- Bearing hub of a free-running wheel on a hand-pushed model excavator. It is also the bright accent at the wheel's centre and should hide the bolt head from the side.
- Datum: the wheel's inner face on the axis, outward positive.
- Wheel: 10 mm wide, bore 23 mm, with a 1 mm × 45° chamfer at each face and a keyway 2.3 mm wide and 0.8 mm deep.
- Fixed steel sleeve: 10 mm outside, from −0.2 to 5.8 mm. A 30 mm washer closes its inner end.
- An M8 bolt head, 13 mm across flats, clamps the sleeve and reaches to 11.1 mm. A socket 18.4 mm across must fit over it.
- Radial load is 25 N at hand speed, dry. The wheel must stay free when the bolt is tight.
- 50 a year; no print supports.

The bolt must be tight and the wheel free. The floor of this bush is therefore 5.6 mm thick on a 6 mm sleeve, which leaves 0.2 mm of end play on each side. Its 10.4 mm bore runs on the sleeve at 25 / (10 × 5.1) = 0.5 MPa, which dry PLA bears easily at hand speed.

I print it in green PLA, washer end on the bed, with eight walls so that it is solid round the bore. The recess opens upward and the flange grows on a 45° cone, so no support is needed. That cone also seats in the wheel's chamfer.

The recess is 19.4 mm across for the socket, which leaves a 1.7 mm wall inside the 22.8 mm body. The body is glued into the wheel, and a 2 mm key carries torque if the glue fails. At 11.8 mm long the bush stands 0.7 mm past the bolt head. That alone hides the head only edge-on: whoever faces the wheel would see all 13 mm of it in the open recess. A cap therefore has to close the recess. It is a piece of its own, since it can only go in once the bolt is tight, and I ask its designer for one per bush, in green PLA and 25 mm across. It lies 1 mm thick on the rim, so the hub ends at 12.8 mm, and with the end play taken up it still clears the head by 0.5 mm. Its ring is 3 mm deep, 19 mm outside and 17 mm inside, which clears the head's 15 mm corners. Three ribs along the ring's outside, each 0.3 mm high, bring it to 19.6 mm, so that it grips in the 19.4 mm recess. The cap is as wide as the flange, whose rounded edge lets a blade under it when the bolt needs the socket again. It prints with its outer face on the bed, also without support.

The part in build123d (millimetres):

```python
"""Head bush. Left hub, round the bolt's head."""

from build123d import *

EDGE = 0.3  # chamfer on the recess's mouth
LEAD_IN = 0.5  # chamfer on bores and spigots
WHEEL_W = 10
WHEEL_BORE = 23
GLUE_PLAY = 0.2  # on the diameter; the bush is bonded into the wheel with cyanoacrylate
HUB_KEY_W, HUB_KEY_H = 2, 0.8  # rib on the bush, in a keyway of the wheel
END_PLAY = 0.2  # on each side of a hub
BUSH_FLANGE_D = 25
HEAD_BUSH_PROUD = 1.8  # left, just over the bolt's head
HEAD_BUSH_R = 1
BUSH_BORE = 10.4  # runs on the steel sleeve
BUSH_RECESS_D = 19.4  # takes a 13 mm socket, 18.4 across, and then the cap's ring
SLEEVE_L = 6
BUSH_FLOOR = SLEEVE_L - 2 * END_PLAY
HEAD_BUSH_L = WHEEL_W + HEAD_BUSH_PROUD
length = HEAD_BUSH_L
crown_r = HEAD_BUSH_R

seat_r, flange_r = (WHEEL_BORE - GLUE_PLAY) / 2, BUSH_FLANGE_D / 2
with BuildPart() as bush:
    with BuildSketch(Plane.XZ) as section:
        Polygon((0, 0), (seat_r, 0), (seat_r, WHEEL_W - (flange_r - seat_r)), (flange_r, WHEEL_W),
                (flange_r, length), (0, length), align=None)
        fillet(section.vertices().group_by(Axis.Y)[-1].sort_by(Axis.X)[-1], crown_r)
    revolve(axis=Axis.Z)
    with Locations((0, 0, length)):
        CounterBoreHole(BUSH_BORE / 2, BUSH_RECESS_D / 2, length - BUSH_FLOOR)
    chamfer(bush.edges().filter_by(GeomType.CIRCLE).group_by(Axis.Z)[0], LEAD_IN)
    chamfer(bush.faces().sort_by(Axis.Z)[-1].inner_wires()[0].edges(), EDGE)

    # Key, which runs out in the cone
    with BuildSketch(Plane.XZ) as key:
        with Locations((seat_r + HUB_KEY_H, 0)):
            Rectangle(HUB_KEY_H + 2 * LEAD_IN, WHEEL_W, align=(Align.MAX, Align.MIN))
        chamfer(key.vertices().group_by(Axis.Y)[0].sort_by(Axis.X)[-1], LEAD_IN)
    extrude(amount=HUB_KEY_W / 2, both=True)

result = bush.part
```
